An oil-filled transformer stands on two skids, which are bolted to a pair of rails in its room.

- The rails are flat on top, 75 mm wide and 660 mm apart, measured between their holes. Each has 17.5 mm holes for M16 bolts, 400 mm to either side of the tank's middle and 33.5 mm from the rail's outer edge.
- The tank's steel floor lies 50 mm above the rails and measures 540 mm along them.
- Cooling fins overhang the floor, out to 532 mm from the middle. Their undersides are 71 mm above the rails.
- The bolts go in from above, after the transformer has been lowered. They are 45 mm long under a 10 mm head.
- The filled transformer weighs about 2.7 t, as an estimate: core 1.0, windings 0.35, oil 0.5, tank and fittings 0.8.
- Two per transformer, 600 a year.

The bolts decide which way up the section goes. They sit under the fins and measure 55 mm with their heads. I use a 100 x 50 x 6 channel with its web on the rail and its flanges up. From the top of the web to the fins there are 65 mm, so a bolt can be slid in from the open end, stood over its hole and dropped. With the web on top only 21 mm would remain.

The two flanges carry the tank's floor. Half of 2.7 t is 13.2 kN; over 2 x 6 x 540 mm that is 2 MPa. The web lies across the rail's full 75 mm, and both flanges stand outside it, so the web bends. Each flange brings 12.2 N per mm of length, and the outer one's middle is 13.5 mm beyond the rail's edge: 12.2 x 13.5 / (6² / 6) is 27 MPa. S235 yields at 235 MPa, so strength isn't the issue.

At 900 mm long the skid passes the floor by 180 mm at each end and leaves 50 mm from each hole to the end. S235 channel needs only sawing and two 17.5 mm holes, and it welds to the tank's floor.

The model, in CadQuery:

```python
"""Skid."""

import cadquery as cq

CLEAR = {4: 4.5, 5: 5.5, 6: 6.6, 8: 9, 10: 11, 12: 13.5, 16: 17.5}
BOTH = (-1, 1)
SKID_W, SKID_H, SKID_T, SKID_L, SKID_BOLT_Y = 100, 50, 6, 900, 400


def channel(height, width, wall):
    """Channel profile in x, z: web on the x axis, flanges pointing up."""
    half = height / 2
    return (
        cq.Workplane("XZ")
        .polyline([
            (-half, 0), (half, 0), (half, width), (half - wall, width),
            (half - wall, wall), (wall - half, wall), (wall - half, width), (-half, width),
        ])
        .close()
    )


result = (
    channel(SKID_W, SKID_H, SKID_T)
    .extrude(SKID_L / 2, both=True)
    .copyWorkplane(cq.Workplane("XY"))
    .pushPoints([(0, s * SKID_BOLT_Y) for s in BOTH])
    .circle(CLEAR[16] / 2)
    .cutBlind(SKID_T)
)
```
